- Drives the first gear stage of a robot's base joint from a servo motor: up to 4,500 rpm, 1.27 Nm rated and 3.8 Nm peak, reversing constantly.
- Datum: the motor's mounting face.
- Shaft: Ø14, with a shoulder at 4 mm and its end at 22 mm. A key 5 mm wide lies from 11 to 21 mm and stands 2 mm proud. The shaft's end has an M4 thread for a screw and a Ø16 washer.
- Mating wheel: module 1.5, 35 teeth, 20°, axis 47.25 mm from the shaft, teeth from 10 to 21 mm. Its hub, Ø48, goes on from there to 30 mm.
- Room: a Ø50 blind bore round the shaft, 30.5 mm deep.
- Backlash of the pair: about 0.06 mm, shared equally.
- Runs in grease; must outlast years of rental use. 200 needed yearly.

The centre distance fixes the tooth count: 2 × 47.25 / 1.5 − 35 = 28. The tip diameter is 45 mm, which leaves 2.5 mm all round in the bore.

Teeth run from 10.5 to 22.5 mm, overlapping the wheel by 10.5 mm. Their last 1.5 mm runs beside the wheel's hub and clears it by 47.25 − 22.5 − 24 = 0.75 mm. Peak tooth force is 3.8 / 0.021 = 181 N, or roughly 33 MPa at the root, so strength is ample. Wear and backlash decide the process: C45 is turned, hobbed, hardened and ground, with 0.03 mm taken off the teeth.

A Ø25 hub, 6.5 mm long, reaches back to the shaft's shoulder. It is smaller than the 38 mm root circle, so the hob runs out freely. Total length is 18.5 mm against 18 mm of shaft, so the end washer clamps the pinion and not the shaft. The keyway, 2.3 mm deep, runs right through and can be broached.

The model, in build123d:

```python
"""J1 pinion. z = 0 is its toothed end, 22.5 mm from the motor's face; z runs toward the motor."""

import math
from typing import NamedTuple
from build123d import *

STOCK = 2  # on cast faces that are machined
LEAD_IN = 0.5
PITCH = {2.5: 0.45, 3: 0.5, 4: 0.7, 5: 0.8, 6: 1, 8: 1.25, 10: 1.5, 16: 2}
CLEARANCE = {2.5: 2.9, 3: 3.4, 4: 4.5, 5: 5.5, 6: 6.6, 8: 9, 10: 11}
HEAD = {2.5: 4.5, 3: 5.5, 4: 7, 5: 8.5, 6: 10, 8: 13, 10: 16}  # ISO 4762
DRILL_POINT = 140


class Side(NamedTuple):
    """A flat face of a piece: its two axes, and the way out of the metal."""

    origin: Vector
    u: Vector
    v: Vector
    out: Vector

    def at(self, u, v, height=0):
        return self.origin + self.u * u + self.v * v + self.out * height

    def raised(self, height):
        return self._replace(origin=self.at(0, 0, height))

    def flipped(self):
        return self._replace(out=-self.out)

    def place(self, u=0, v=0, height=0):
        return Plane(self.at(u, v, height), x_dir=self.u, z_dir=self.out).location

    def seen_from(self, place):
        """The same face in the coordinates of a piece that stands at place."""
        back = place.inverse()
        move = lambda p: (back * Pos(p)).position
        origin = move(self.origin)
        return Side(origin, *(move(self.origin + w) - origin for w in self[1:]))


def side(way, level):
    """The face that looks along way ("+Y"). Points on it are (y, z), (x, z) or (x, y)."""
    axes = [Vector(1, 0, 0), Vector(0, 1, 0), Vector(0, 0, 1)]
    out = axes.pop("XYZ".index(way[1]))
    return Side(out * level, *axes, out if way[0] == "+" else -out)


def polar(r, angle, centre=(0, 0)):
    return centre[0] + r * math.cos(math.radians(angle)), centre[1] + r * math.sin(math.radians(angle))


def arcs(corners, inset=0):
    """Centre, radius, first angle and sweep of each corner of an outline that is moved in by inset. A negative radius is a hollow corner."""
    if len(corners) == 1:
        return [(corners[0][:2], corners[0][2] - inset, 0, 360)]
    ways = []
    for (u0, v0, r0), (u1, v1, r1) in zip(corners, corners[1:] + corners[:1]):
        ways.append(math.degrees(math.atan2(v1 - v0, u1 - u0) - math.acos((r0 - r1) / math.hypot(u1 - u0, v1 - v0))))
    found = []
    for (u, v, r), first, last in zip(corners, ways[-1:] + ways, ways):
        sweep = (last - first) % 360 if r > 0 else -((first - last) % 360)
        kept = max(r - inset, min(r, 3)) if r > 0 else r - inset
        centre = polar((r - inset - kept) / math.cos(math.radians(sweep / 2)), first + sweep / 2, (u, v))
        found.append((centre, kept, first, sweep))
    return found


def outline(face, corners, inset=0, height=0):
    rounds = arcs(corners, inset)
    if len(rounds) == 1:
        return Wire.make_circle(rounds[0][1], Plane(face.at(*rounds[0][0], height), x_dir=face.u, z_dir=face.out))
    spots = [[face.at(*polar(r, first + sweep * k / 2, centre), height) for k in range(3)] for centre, r, first, sweep in rounds]
    return Wire([edge for a, b in zip(spots, spots[1:] + spots[:1]) for edge in (Edge.make_three_point_arc(*a), Edge.make_line(a[2], b[0]))])


def prism(face, corners, low, high, inset=0):
    return Solid.extrude(Face(outline(face, corners, inset, low)), face.out * (high - low))


def lathe(points):
    """The body of revolution about z through (diameter, z)."""
    return Solid.revolve(Face(Wire.make_polygon([(d / 2, 0, z) for d, z in points])), 360, Axis.Z)


class Holes(NamedTuple):
    """Drilled holes. tap: (size, depth); ream: depth of an H7 fit; sink: diameter of a countersink."""

    face: Side
    points: list
    d: float
    depth: float
    tap: tuple = ()
    ream: float = 0
    sink: float = 0

    def solids(self):
        wide, deep = self.tap or (self.d, self.ream)
        core = self.d - 0.2 if self.ream else self.d
        steps = [(self.sink, 0.5), (self.sink, 0), (wide, (wide - self.sink) / 2)] if self.sink else [(wide, 0.5)]
        steps += [(wide, -deep), (core, -deep)] if deep else []
        tip = core / 2 / math.tan(math.radians(DRILL_POINT / 2))
        hole = lathe([(0, 0.5), *steps, (core, -self.depth), (0, -self.depth - tip)])
        return [hole.moved(self.face.place(*p)) for p in self.points]


class Bores(NamedTuple):
    """Flat-bottomed bores, from top over the face down to depth under it. A seat is finished to H7 and has a lead-in at the face."""

    face: Side
    points: list
    d: float
    depth: float
    top: float = STOCK + 1
    seat: bool = False

    def solids(self):
        mouth = [(self.d + 2 * LEAD_IN + 0.2, 0.1), (self.d, -LEAD_IN)] if self.seat else []
        wide = mouth[0][0] if mouth else self.d
        bore = lathe([(0, self.top), (wide, self.top), *mouth, (self.d, -self.depth), (0, -self.depth)])
        return [bore.moved(self.face.place(*p)) for p in self.points]


class Pocket(NamedTuple):
    """A milled pocket or facing cut inside an outline, from top over the face down to depth under it."""

    face: Side
    corners: list
    depth: float = 0
    top: float = STOCK + 1
    island: list = ()

    def solids(self):
        holes = [outline(self.face, self.island, 0, -self.depth)] if self.island else []
        return [Solid.extrude(Face(outline(self.face, self.corners, 0, -self.depth), holes), self.face.out * (self.depth + self.top))]


class Screws(NamedTuple):
    """A set of screws: their heads bear on seat."""

    size: float
    length: float
    seat: Side
    points: list
    kind: str = "ISO4762"

    def places(self, frame=Location()):
        return [frame * self.seat.place(*p) for p in self.points]

    def seen_from(self, place):
        return self._replace(seat=self.seat.seen_from(place))

    def clear(self, through):
        sink = 2.24 * self.size + 0.1 if self.kind == "ISO10642" else 0
        return Holes(self.seat, self.points, CLEARANCE[self.size], through + 0.3, sink=sink)

    def sunk(self, top, d=0):
        return Bores(self.seat, self.points, d or HEAD[self.size] + 1, 0, top)

    def notches(self, corners, top, d):
        """Recesses for the heads, open to the nearest edge of an outline."""
        rim, found = outline(self.seat, corners), []
        for u, v in self.points:
            way = (rim.closest_points(self.seat.at(u, v))[0] - self.seat.at(u, v)).normalized() * d / 2
            found.append(Pocket(self.seat, [(u, v, d / 2), (u + way.dot(self.seat.u), v + way.dot(self.seat.v), d / 2 + 0.5)], 0, top))
        return found

    def tapped(self, grip, through=0):
        """The threads, in a face that lies grip under the heads; through: the wall that they pass."""
        pitch = PITCH[self.size]
        deep = round(through + 2.2 * pitch if through else self.length - grip + 1.6 * pitch, 1)
        return Holes(self.seat.raised(-grip), self.points, self.size - pitch, round(deep + 1.6 * pitch, 1), (self.size, deep))


def machine(cuts):
    """Takes the machined features out of the part that is being built."""
    add([solid for cut in cuts for solid in cut.solids()], mode=Mode.SUBTRACT)


FLOOR = side("+Z", 0)


class Motor(NamedTuple):
    watts: int
    frame: float
    corner: float  # across the cut corners
    pilot: float
    circle: float
    screw: float
    shaft: float
    shaft_length: float
    lengths: tuple  # stator, brake, encoder
    brake_d: float
    encoder_d: float
    grams: tuple  # stator, rotor, brake, encoder


MOTOR_400 = Motor(400, 60, 80, 50, 70, 5, 14, 22, (56, 27, 21), 50, 40, (830, 290, 330, 80))
J1_MODULE = 1.5
J1_TEETH = (28, 35)


class Turned(NamedTuple):
    """A piece on its own z axis from z = 0: outside and inside are steps, each (diameter, z where it ends); diameter 0 is solid."""

    outside: list
    inside: list = ()
    edge: float = LEAD_IN

    def contour(self, steps, way):
        """The (diameter, z) along the steps, with a chamfer on each edge that stands out; way: 1 outside, -1 inside."""
        free, points, start = -way * 1000, [], 0
        sizes = [free, *(d for d, _ in steps), free]
        for before, (d, end), after in zip(sizes, steps, sizes[2:]):
            first, last = (min(self.edge, abs(d - other) / 4, (end - start) / 3) if d and way * (d - other) > 0 else 0 for other in (before, after))
            points += [(d - 2 * way * first, start), (d, start + first)] if first else [(d, start)]
            points += [(d, end - last), (d - 2 * way * last, end)] if last else [(d, end)]
            start = end
        return points

    def section(self):
        inside = self.contour(self.inside or [(0, self.outside[-1][1])], -1)
        return [(d / 2, z) for d, z in self.contour(self.outside, 1) + inside[::-1]]


BACKLASH = 0.03  # off each gear: 0.025 of lost motion at full reach


class Gear(NamedTuple):
    """Teeth from z = 0 to width, then the hub."""

    module: float
    teeth: int
    width: float
    bore: float
    hub_d: float = 0
    hub: float = 0
    set_screw: float = 0
    keyway: float = 0  # its depth in the hub

    def blank(self):
        length = self.width + self.hub
        return Turned([(self.module * (self.teeth + 2), self.width)] + [(self.hub_d, length)] * bool(self.hub), [(self.bore, length)], 0.3)

    def cuts(self):
        wall = (self.hub_d - self.bore) / 2
        return [Screws(self.set_screw, 0, side("+X", self.hub_d / 2), [(0, self.width + self.hub / 2)]).tapped(0, through=wall)] if self.set_screw else []


def tooth_outline(module, teeth, backlash=BACKLASH, z=0, size=1):
    """Involute teeth of 20 degrees, the first on the x axis."""
    pitch = module * teeth / 2
    base, root, tip = pitch * math.cos(math.radians(20)), pitch - 1.25 * module, pitch + module
    involute = lambda r: math.degrees(math.tan(a := math.acos(min(base / r, 1))) - a)
    half = lambda r: 90 / teeth - math.degrees(backlash / 2 / pitch) + involute(pitch) - involute(r)
    radii = [root + (tip - root) * k / 5 for k in range(6)]
    spot = lambda r, angle: (*polar(r * size, angle), z)
    edges = []
    for a in (360 * k / teeth for k in range(teeth)):
        edges += [
            Edge.make_spline([spot(r, a - half(r)) for r in radii]),
            Edge.make_three_point_arc(spot(tip, a - half(tip)), spot(tip, a), spot(tip, a + half(tip))),
            Edge.make_spline([spot(r, a + half(r)) for r in radii[::-1]]),
            Edge.make_three_point_arc(spot(root, a + half(root)), spot(root, a + 180 / teeth), spot(root, a + 360 / teeth - half(root))),
        ]
    return Wire(edges)


KEY_SIZE = 5
FULL_KEY = (5, 3, 2.3)


def keyway(bore, length, depth=FULL_KEY[2]):
    return Solid.make_box(bore / 2 + depth, KEY_SIZE, length + 2, Plane((0, -KEY_SIZE / 2, -1)))


J1_PINION = Gear(J1_MODULE, J1_TEETH[0], 12, MOTOR_400.shaft, 25, 6.5, keyway=FULL_KEY[2])


def named(names):
    """A name without a number is the first copy."""
    return [name if name[0] == "@" or name.split("-")[-1].isdigit() else name + "-1" for name in names]


def first(*names):
    return {"put": named(names)}


gear = J1_PINION

with BuildPart() as part:
    extrude(Face(tooth_outline(gear.module, gear.teeth)), gear.width, dir=(0, 0, 1))
    if gear.hub:
        add(prism(FLOOR, [(0, 0, gear.hub_d / 2)], gear.width, gear.width + gear.hub))
        chamfer(part.edges().sort_by(Axis.Z)[-1], 0.3)
    length = gear.width + gear.hub
    add(lathe([(0, 0), *gear.blank().contour(gear.blank().inside, -1), (0, length)]), mode=Mode.SUBTRACT)
    if gear.set_screw:
        machine(gear.cuts())
    if gear.keyway:
        add(keyway(gear.bore, length, gear.keyway), mode=Mode.SUBTRACT)

result = part.part
```
